Two proximity switches watch whether a cart's safety bumper is out. This piece fixes them to the floor plate. z = 0 is the plate's top, y = 0 the front face of a steel flag at rest; y points forward.

- Flag: 180 mm wide, z 3 to 23, centred on x = 0; it moves toward −y when the bumper is hit
- Switches: inductive, M8 × 1, 30 mm long, 4 mm range, with 4 mm nuts
- Both must lose the flag after 2 mm of travel, and be adjustable
- Metal beside their faces disturbs them
- Floor threads: M5 at x = ±20, y = 12
- Free room: x = ±60; a cable hole begins at y = 21, and its soft rubber rim, which may be squeezed a little, at y = 18
- No load but vibration; 40 a year

A switch that reaches 4 mm and must let go after 2 mm has to start 2 mm from the flag. So the gap must be easy to set. I tap the holder M8 × 1: one turn of the switch moves it by 1 mm, and a nut locks it.

Acetal suits this. It doesn't disturb the inductive field, it threads cleanly, and a sawn block needs no tool at 40 a year.

The block is 96 × 14 × 26 mm. Its height puts the switches, at mid-height, level with the flag's centre at z = 13. It stands from y = 5 to 19, so the switch faces come 3 mm out of it. It squeezes the cable hole's rubber rim by 1 mm and stops 2 mm short of the hole. The switches sit at x = ±36, outside the two M5 screws, which pass down through the full height. At each end 12 mm of the room stays free.

The model, in build123d:

```python
"""Sensor holder. The origin is the block's centre, which lies at y = 12, z = 13 in the brief; the axes point the same way."""

from build123d import *

MAX_Z = (Align.CENTER, Align.CENTER, Align.MAX)
SIDES = (1, -1)  # right, left
FRONT = Rot(-90, 0, 0)
CLEAR = {3: 3.4, 4: 4.5, 5: 5.5, 6: 6.6}


def lifted(places, height):
    return [place * Pos(0, 0, height) for place in places]


def drill(d, places, depth=12):
    """Holes that go in at `places`, along their -z."""
    with Locations(*lifted(places, 1)):
        Cylinder(d / 2, depth + 1, align=MAX_Z, mode=Mode.SUBTRACT)


GUIDE_AXIS = 13
HOLDER_SIZE = (96, 14, 2 * GUIDE_AXIS)
SENSOR_HOLES, HOLDER_HOLES = [Pos(s * 36, HOLDER_SIZE[1] / 2, 0) * FRONT for s in SIDES], [Pos(s * 20, 0, GUIDE_AXIS) for s in SIDES]

with BuildPart() as holder:
    Box(*HOLDER_SIZE)
    drill(8, SENSOR_HOLES, HOLDER_SIZE[1])
    drill(CLEAR[5], HOLDER_HOLES, HOLDER_SIZE[2])

result = holder.part
```
